A sewer crawler drags its cable, and can be dragged back by it with 1,000 N, through a hinge whose fixed half is this part. From the middle of its seat on the hull's rear face, the hull has 5.5 mm holes at ±19 mm across and ±13 mm up, 4 mm dowels at 13 mm above and below, and a 9 mm wire hole 16 mm to the right. The hinge pin crosses 50 mm behind, stepped 16, 18 and 20 mm from left to right, and brings the wires inside it; its head, 3 mm thick, seats 26 mm to the right, where a 3 x 8 mm dowel, 13 mm below the pin's axis, stands in a notch of the head and keeps the pin from turning; the moving half fills the space from 18 mm left to 6 mm right, widens to 18 mm right from 22 mm behind the pin's axis, is 36 mm high, and must stop level and at 90° upward. Water must not reach the wires; 150 are needed a year.

The seat is milled from one block of 6061-T6, so the pin's bores stay true to the hull face, and then anodised. Its base is 64 x 56 mm, with an O-ring groove around screws, dowels and wire hole.

A slot 24.6 mm wide gives the moving half 0.3 mm on each side. The left cheek only holds the pin's end and is 10.7 mm thick. The right one is 19.7 mm thick, because it carries the wires from the pin to the hull and has room for a seal on each side of them.

A 7 mm chin closes the slot below and holds the tail level. At 90° the moving half lands on top of the right cheek. Four M5 screws from inside the hull take 250 N each in a straight pull, and at most about 600 N when the cable pulls steeply upward.

The part in FreeCAD (millimetres):

```python
"""Tail seat. The thick right cheek carries the wires; the chin holds the tail level."""

import FreeCAD as App
import Part
from FreeCAD import Vector
import math

THREADS = {2: (0.4, 2.4, 4.4), 2.5: (0.45, 2.9, 5), 3: (0.5, 3.4, 6), 4: (0.7, 4.5, 8), 5: (0.8, 5.5, 10), 6: (1, 6.6, 11), 8: (1.25, 9, 15)}
GROOVES = {1.5: (2, 1.15), 2: (2.6, 1.5)}  # O-ring cord: groove width and depth
DOWEL_D, DOWEL_L, PRESS = 4, 10, 0.02  # a seat is bored or reamed PRESS under
SMALL_DOWEL = (3, 8)
HINGE_Y = -50
SEAT_W = 64
SEAT_H = 56
SEAT_CHEEKS = (-29, 26)
TAIL_W = 36
TONGUE_RIGHT = 6
TAIL_PLAY = 0.3
TAIL_SLOT_R = 5.5
CHIN_T = 7
SEAT_LEDGE = -18  # the slot runs on to here as a step, level with the tail's top
SEAT_SCREWS, SEAT_DOWELS, SEAT_SEAL = [(x, z) for x in (-19, 19) for z in (-13, 13)], [(0, -13), (0, 13)], (56, 46, 9)
SEAT_WIRE = (16, 9)
TAIL_LINER = (8.1, 53)
TAIL_PIN_D = (16, 18, 20)
TAIL_STEP_AT = 11.5
TAIL_PIN_HEAD = (28, 3)
TAIL_LEAD = 0.7
TAIL_DOWEL_R = 13

X = Vector(1, 0, 0)
Y = Vector(0, 1, 0)
Z = Vector(0, 0, 1)


def half_section(outline):
    """The face to revolve about z. Corners are (diameter, z)."""
    points = [Vector(d / 2, 0, z) for d, z in outline]
    return Part.Face(Part.makePolygon(points + points[:1]))


def holes(part, points, out, steps, lead=0.0, point=False):
    """Stepped holes, (diameter, depth) from the mouth inward, with a chamfered mouth and a drill's point if asked for."""
    outline, top = [(0, 0)], lead
    if lead:
        outline.append((steps[0][0] + 2 * lead, 0))
    for d, depth in steps:
        outline += [(d, -top), (d, -depth)]
        top = depth
    outline.append((0, -top - point * steps[-1][0] / 2 * math.tan(math.radians(20))))
    cutter = half_section(outline).revolve(Vector(0, 0, 0), Z, 360)
    for p in points:
        part = part.cut(cutter.transformed(App.Placement(p, App.Rotation(Z, out)).toMatrix()))
    return part


def tap_drill(m):
    return round(m - THREADS[m][0], 2)


def tapped(part, points, out, m, depth):
    return holes(part, points, out, [(m, depth), (tap_drill(m), depth + 2 * THREADS[m][0])], point=True)


def dowelled(part, points, out, d=DOWEL_D, depth=DOWEL_L / 2, slip=False):
    """Reamed tight where the dowel stays; free and a little deeper in the piece that slips over it."""
    depth += 0.3 * slip
    return holes(part, points, out, [(d + (PRESS if slip else -PRESS), depth), (d - 0.2, depth + 0.6)], lead=0.3, point=True)


def rounded(low, high, r, axis):
    """A box between those corners, with its edges along axis rounded."""
    size = high - low
    box = Part.makeBox(size.x, size.y, size.z, low)
    edges = [e for e in box.Edges if (e.Vertexes[1].Point - e.Vertexes[0].Point).cross(axis).Length < 1e-6]
    return box.makeFillet(r, edges)


def seal_groove(w, h, r, cord):
    """The groove in the base for an O-ring that follows a rounded rectangle."""
    width, deep = GROOVES[cord]
    outer, inner = [
        rounded(Vector(-w / 2 - by, -deep, -h / 2 - by), Vector(w / 2 + by, 0, h / 2 + by), r + by, Y)
        for by in (width / 2, -width / 2)
    ]
    return outer.cut(inner)


def belt_round(*discs):
    """The outline that a belt takes round discs (y, z, r), which are given counter-clockwise."""
    touches = []
    for (x0, y0, r0), (x1, y1, r1) in zip(discs, discs[1:] + discs[:1]):
        touches.append(math.atan2(y1 - y0, x1 - x0) - math.acos((r0 - r1) / math.hypot(x1 - x0, y1 - y0)))

    def rim(disc, a):
        return Vector(0, disc[0] + disc[2] * math.cos(a), disc[1] + disc[2] * math.sin(a))

    edges = []
    for k, disc in enumerate(discs):
        a, b = touches[k - 1], touches[k]
        edges.append(Part.Arc(rim(disc, a), rim(disc, a + (b - a) % math.tau / 2), rim(disc, b)).toShape())
        edges.append(Part.LineSegment(rim(disc, b), rim(discs[(k + 1) % len(discs)], b)).toShape())
    return Part.Face(Part.Wire(edges))


r, (left, right) = TAIL_W / 2, SEAT_CHEEKS
chin, end = -r - CHIN_T, HINGE_Y - r

side = belt_round((HINGE_Y, 0, r), (end + 4, chin + 4, 4), (-1, 1 - SEAT_H / 2, 1), (-1, SEAT_H / 2 - 1, 1))
side.translate(Vector(-SEAT_W, 0, 0))
corners = [(-SEAT_W / 2, 0), (left, HINGE_Y + r), (left, end), (right, end), (right, HINGE_Y + r), (SEAT_W / 2, 0)]
points = [Vector(x, y, -SEAT_H) for x, y in corners]
plan = Part.Face(Part.makePolygon(points + points[:1]))
seat = side.extrude(Vector(2 * SEAT_W, 0, 0)).common(plan.extrude(Vector(0, 0, 2 * SEAT_H)))

slot_left, slot_right = -r - TAIL_PLAY, TONGUE_RIGHT + TAIL_PLAY
seat = seat.cut(rounded(Vector(slot_left, 2 * end, -r), Vector(slot_right, HINGE_Y + r + TAIL_SLOT_R, SEAT_H), TAIL_SLOT_R, Z))
seat = seat.cut(rounded(Vector(slot_left, HINGE_Y, r), Vector(slot_right, SEAT_LEDGE, SEAT_H), TAIL_SLOT_R, Z))

for d, mouth, bottom in zip(TAIL_PIN_D, (-r - TAIL_PLAY, TAIL_STEP_AT, right), (left, 0, TAIL_STEP_AT)):
    seat = holes(seat, [Vector(mouth, HINGE_Y, 0)], X, [(d, mouth - bottom)], TAIL_LEAD)
seat = dowelled(seat, [Vector(right, HINGE_Y, -TAIL_DOWEL_R)], X, SMALL_DOWEL[0], SMALL_DOWEL[1] - TAIL_PIN_HEAD[1])
seat = holes(seat, [Vector(SEAT_WIRE[0], 0, 0)], Y, [(TAIL_LINER[0], -HINGE_Y)])
seat = seat.cut(seal_groove(*SEAT_SEAL, 2))
seat = tapped(seat, [Vector(x, 0, z) for x, z in SEAT_SCREWS], Y, 5, 12.5)
seat = dowelled(seat, [Vector(x, 0, z) for x, z in SEAT_DOWELS], Y, slip=True)

result = seat.removeSplitter()
Part.show(result)
```
